Ground crew reach a drone's arming switch through a port in the fuselage's port side. The port needs a lid that one gloved hand can pull off, with no tools.
- Port: 84 x 36 mm, corner radius 8, long side fore and aft, in a skin 1.15 mm thick.
- The skin is curved. On the port's centre line it lies about 100 mm from the aircraft's middle plane, tapering from 104.5 to 95.5 mm between points 33 mm ahead of and behind the centre.
- At those two points the box behind the port carries magnets, 6 mm across, with their faces 88 mm from the middle plane.
- Rain must run past, and air suction is about 3 N.
- The lid comes off before and after every flight.
- Quantity: 150 a year.

The lid has to follow a double-curved, tapering skin and also reach two magnets at different depths. Sintered PA12 makes that in one piece without a tool, which pays at 150 a year.

The cover is 112 x 56 mm and about 1.45 mm thick. It laps the port by 14 mm at the ends and 10 mm above and below, so rain runs over the joint. A low rim behind it, 83 x 35 mm, enters the port with 0.5 mm to spare on each side and stops the lid sliding.

Two 9 mm bosses reach in to the magnets' plane, the front one longer because the skin stands further out there. Each has a pocket for a 6 x 3 mm magnet, which is glued in. A ridge, 62 mm long at its foot, is there for gloved fingers. It stands 12 mm above the cover, and its flanks widen outward by 10 degrees each, from 7.5 mm across at the cover to 11.8 mm at the top, which sintering allows. A ridge only 3.5 mm high, with flanks that narrow outward, would let a wet glove slip off. The holding force still has to be measured.

CAD program (build123d, mm):

```python
"""Service lid. A low rim on its back finds the port; two bosses carry its magnets.

It is drawn in its place on the aircraft: x = 0 is the middle plane and the port side is -x, y points to the nose, z up.
The port's centre lies at y = -420, z = 262.
"""

import math
from functools import cache
from build123d import *

BOND = 0.12
SEAM = 0.05
DRAFT = math.tan(math.radians(2))
NOSE_Y, NOSE_Z, TAIL_Y, THRUST_Z, TAIL_R = 650, 213, -1140, 305, 38
HULL_ROWS = [
    (NOSE_Y, 0, NOSE_Z, NOSE_Z, 2), (640, 26, 188, 238, 2), (610, 56, 162, 269, 2.1), (560, 85, 137, 301, 2.2),
    (480, 110, 117, 334, 2.3), (360, 130, 102, 363, 2.3), (200, 141, 96, 385, 2.3), (0, 142, 98, 391, 2.3),
    (-150, 133, 110, 386, 2.3), (-300, 116, 133, 376, 2.3), (-450, 96, 163, 366, 2.3), (-600, 74, 197, 356, 2.3),
    (-750, 56, 226, 348, 2.3), (-900, 45, 248, 344, 2.2),
    *[(y, TAIL_R, THRUST_Z - TAIL_R, THRUST_Z + TAIL_R, 2) for y in (-1090, TAIL_Y - 20)]]
CONE_Y = -880
SERVICE_Y = -420
SERVICE_Z = 262
SERVICE_LID = (112, 56)
SERVICE_PORT = (84, 36)
MAGNET, MAGNET_X, MAGNET_PITCH = (6, 3), -88, 66  # two pairs hold the service lid
ROOT_X = 150


def smooth(xs, values, x):
    """The value at x on a cubic through the given ones that never overshoots them."""
    rates = [(b - a) / (q - p) for a, b, p, q in zip(values, values[1:], xs, xs[1:])]
    slopes = [rates[0], *(2 * p * q / (p + q) if p * q > 0 else 0 for p, q in zip(rates, rates[1:])), rates[-1]]
    k = max([0] + [i for i in range(len(rates)) if xs[i] <= x])
    step = xs[k + 1] - xs[k]
    t = (x - xs[k]) / step
    return ((1 + 2 * t) * (1 - t) ** 2 * values[k] + t * (1 - t) ** 2 * step * slopes[k]
            + t * t * (3 - 2 * t) * values[k + 1] + t * t * (t - 1) * step * slopes[k + 1])


def spline(points, tangents=None):
    return Edge.make_spline([Vector(p) for p in points], tangents, parameters=list(range(len(points))), scale=False)


def swell(turn, fullness):
    """The point of the unit superellipse in that direction."""
    c, s = math.cos(turn), math.sin(turn)
    radius = (abs(c) ** fullness + abs(s) ** fullness) ** (-1 / fullness)
    return radius * c, radius * s


def hull_row(y):
    """Half width, keel, crown and fullness of the fuselage at y."""
    run = [math.sqrt(NOSE_Y - row[0]) for row in HULL_ROWS]
    return [smooth(run, column, math.sqrt(max(NOSE_Y - y, 0))) for column in list(zip(*HULL_ROWS))[1:]]


def hull_station(y, inset):
    """The row that lies inset under the skin at y, with its own y first."""
    row, fore, aft = hull_row(y), hull_row(y + 0.05), hull_row(y - 0.05)
    slopes = [(a - b) / 0.1 for a, b in zip(fore, aft)]
    shift = inset * slopes[0] / math.hypot(1, slopes[0])
    return [y + shift, *(v + s * shift + way * inset * math.hypot(1, s) for v, s, way in zip(row, slopes, (-1, 1, -1, 0)))]


def hull_point(row, turn):
    """x and z on a fuselage section; crown and keel lean in from the seam by the draft."""
    half, keel, crown, fullness = row
    u, v = swell(turn, fullness)
    lean = DRAFT * min(1, (fullness - 2) / 0.2)  # a round section has draft of itself
    return half * u, (keel + crown) / 2 + ((crown - keel) / 2 - lean * half * abs(u) * (1 - abs(u))) * v


def hull_ring(y, row):
    """A fuselage section."""
    points = [hull_point(row, math.radians(a)) for a in range(-90, 91, 15)]
    pace = row[0] * math.radians(15)
    return Wire([spline([(way * x, y, z) for x, z in points[::way]], [Vector(pace, 0, DRAFT * pace) * way, Vector(-pace, 0, DRAFT * pace) * way])
                 for way in (1, -1)])


@cache
def hull_body(inset=0.0):
    """The bare fuselage, inset under its skin."""
    first, last, count = 0.9, math.sqrt(NOSE_Y - CONE_Y), 26  # close together at the nose, then even along the tail cone
    ys = [NOSE_Y - (first + (last - first) * k / count) ** 2 for k in range(count)] + list(range(CONE_Y, HULL_ROWS[-1][0] - 1, -40))
    stations = [hull_station(y, inset) for y in ys]
    return Solid.make_loft([hull_ring(y, row) for y, *row in stations])


def hull_spot(y, turn, inset=0.0):
    """The plane that touches the fuselage at y, turn degrees up from the starboard side: z outward, y forward."""
    def at(station, angle):
        station, *row = hull_station(station, inset)
        x, z = hull_point(row, math.radians(angle))
        return Vector(x, station, z)
    along, around = at(y + 1, turn) - at(y - 1, turn), at(y, turn + 3) - at(y, turn - 3)
    normal = along.cross(around).normalized()
    return Plane(at(y, turn), x_dir=along.cross(normal), z_dir=normal)


ALONG = Plane.YZ
HIGH = (Align.CENTER, Align.CENTER, Align.MAX)
MAGNET_SPOTS = [Plane((MAGNET_X, SERVICE_Y + way * MAGNET_PITCH / 2, SERVICE_Z), z_dir=(1, 0, 0)) for way in (1, -1)]


def service_prism(width, height, radius, start=-ROOT_X, end=0):
    with BuildSketch(ALONG.offset(start)) as outline:
        with Locations((SERVICE_Y, SERVICE_Z)):
            RectangleRounded(width, height, radius)
    return Solid.extrude(outline.sketch.face(), (end - start, 0, 0))


grip, (width, height) = hull_spot(SERVICE_Y, 180), SERVICE_PORT
with BuildPart() as rim:
    add(service_prism(width - 1, height - 1, 7.5))
    add(service_prism(width - 4, height - 4, 6), mode=Mode.SUBTRACT)
    add(hull_body(2), mode=Mode.SUBTRACT)
    with Locations([spot.offset(-BOND) for spot in MAGNET_SPOTS]):
        Cylinder(MAGNET[0] / 2 + 1.5, 30, align=HIGH)
        Cylinder(MAGNET[0] / 2 + BOND, MAGNET[1], align=HIGH, mode=Mode.SUBTRACT)
    add(hull_body(-0.7), mode=Mode.INTERSECT)
with BuildPart() as lid:
    add(service_prism(*SERVICE_LID, 10))
    add(hull_body(-1.5), mode=Mode.INTERSECT)
    with BuildSketch(grip):
        SlotOverall(62, 7, rotation=90)
    extrude(amount=13.5, taper=-10)  # 12 above the cover, and wider outward, so that a wet glove holds
    add(hull_body(-SEAM), mode=Mode.SUBTRACT)
    add(rim.part)

result = lid.part
```
